We need 300 a year of a front wall for the electronics bay of an indoor robot base; it closes a steel channel 151 mm wide inside, keeps its webs square and supports the deck ahead of the hatch, but bears no payload. Measured forward from the robot's middle and up from the floor, the channel ends at 250 mm, the pan below has its top at 38.5 mm and the deck its underside at 137.5 mm; webs and pan can be slotted to suit. The deck's M4 screws come down at 180 and 228 mm, 68 mm either side of the centre line, M4 studs with nuts hang to 131 mm height at 186 and 238 mm, 35 mm either side, a cable grommet needs a 34 mm hole on the centre line at 87 mm height, and warm air must get out without letting drips in from above.

The wall and the deck's support can be one piece: 1.5 mm DC01 sheet, laser cut and bent once. The upright closes the channel, and the flange runs 82 mm back under the deck, with four 5.4 mm holes for M4 clinch nuts.

A window of 66.5 × 92 mm in the flange lets the studs and their nuts hang through. What remains is a frame that still ties the two webs together.

Sixteen upright slots, 3 × 50 mm, flank the 34 mm grommet hole and let the warm air out. They lie in a vertical face under the deck, so drips from above do not fall into them.

Two tabs on each side and two below enter slots in webs and pan. They place the sheet for welding without a gauge. They stand out 1.3 mm, so they end just under the far face of a 1.5 mm sheet and nothing needs grinding.

CAD program (CadQuery, mm):

```python
"""Front bulkhead."""

import cadquery as cq

SIDES = (1, -1)  # left, right; also front, rear
SHEET, BEND_R = 1.5, 2
CLINCH = {3: (4.2, 6.3, 1.5), 4: (5.4, 7.9, 2), 5: (6.4, 8.7, 2), 6: (8.7, 11, 4)}  # hole, body, height
DECK_Z = 139
FLOOR_Z = 37
UNDER_DECK = DECK_Z - SHEET
BRIDGE_HOLES = [(x, s * 68) for x in (180, 228) for s in SIDES]
LAMP_Z = 87
TAB_W = 10
TAB_L = 1.3
PAN_TOP = FLOOR_Z + SHEET
SPINE_X = 250
SPINE_Y = 77
BAY_Y = SPINE_Y - SHEET
BRIDGE_X = 168
GROMMET_D = 34
BULKHEAD_TABS = (55, 120)
NOSE_TAB_Y = 55
VENTS, VENT_W, VENT_Z, VENT_L = range(26, 69, 6), 3, 100, 50  # a grille in the front bulkhead, away from the wheels' spray, for the electronics' heat and the buzzer


def bulkhead_tabs():
    x, y = SPINE_X - SHEET / 2, BAY_Y + TAB_L / 2
    places = [(x, s * y, z) for s in SIDES for z in BULKHEAD_TABS]
    return cq.Workplane("XY").pushPoints(places).box(SHEET, TAB_L, TAB_W)


def nose_tabs():
    places = [(SPINE_X - SHEET / 2, s * NOSE_TAB_Y, PAN_TOP - TAB_L / 2) for s in SIDES]
    return cq.Workplane("XY").pushPoints(places).box(SHEET, TAB_W, TAB_L)


bend = BEND_R + SHEET  # outer radius
sheet = (
    cq.Workplane("XZ")
    .moveTo(SPINE_X, PAN_TOP)
    .lineTo(SPINE_X, UNDER_DECK - bend)
    .tangentArcPoint((SPINE_X - bend, UNDER_DECK), relative=False)
    .lineTo(BRIDGE_X, UNDER_DECK)
    .lineTo(BRIDGE_X, UNDER_DECK - SHEET)
    .lineTo(SPINE_X - bend, UNDER_DECK - SHEET)
    .tangentArcPoint((SPINE_X - SHEET, UNDER_DECK - bend), relative=False)
    .lineTo(SPINE_X - SHEET, PAN_TOP)
    .close()
    .extrude(BAY_Y, both=True)
)

x0, x1 = BRIDGE_X + 9, SPINE_X - 6.5
window = (
    cq.Workplane("XY", origin=((x0 + x1) / 2, 0, UNDER_DECK))
    .box(x1 - x0, 92, 4)
    .edges("|Z")
    .fillet(4)
)
screw_holes = (
    cq.Workplane("XY", origin=(0, 0, UNDER_DECK))
    .pushPoints(BRIDGE_HOLES)
    .circle(CLINCH[4][0] / 2)
    .extrude(4, both=True)
)

front = cq.Workplane("YZ", origin=(SPINE_X, 0, 0))
lamp_hole = front.pushPoints([(0, LAMP_Z)]).circle(GROMMET_D / 2).extrude(4, both=True)
vents = (
    front.pushPoints([(s * y, VENT_Z) for s in SIDES for y in VENTS])
    .slot2D(VENT_L, VENT_W, 90)
    .extrude(4, both=True)
)

result = (
    sheet.cut(window)
    .cut(screw_holes)
    .cut(lamp_hole)
    .cut(vents)
    .union(bulkhead_tabs())
    .union(nose_tabs())
)
```
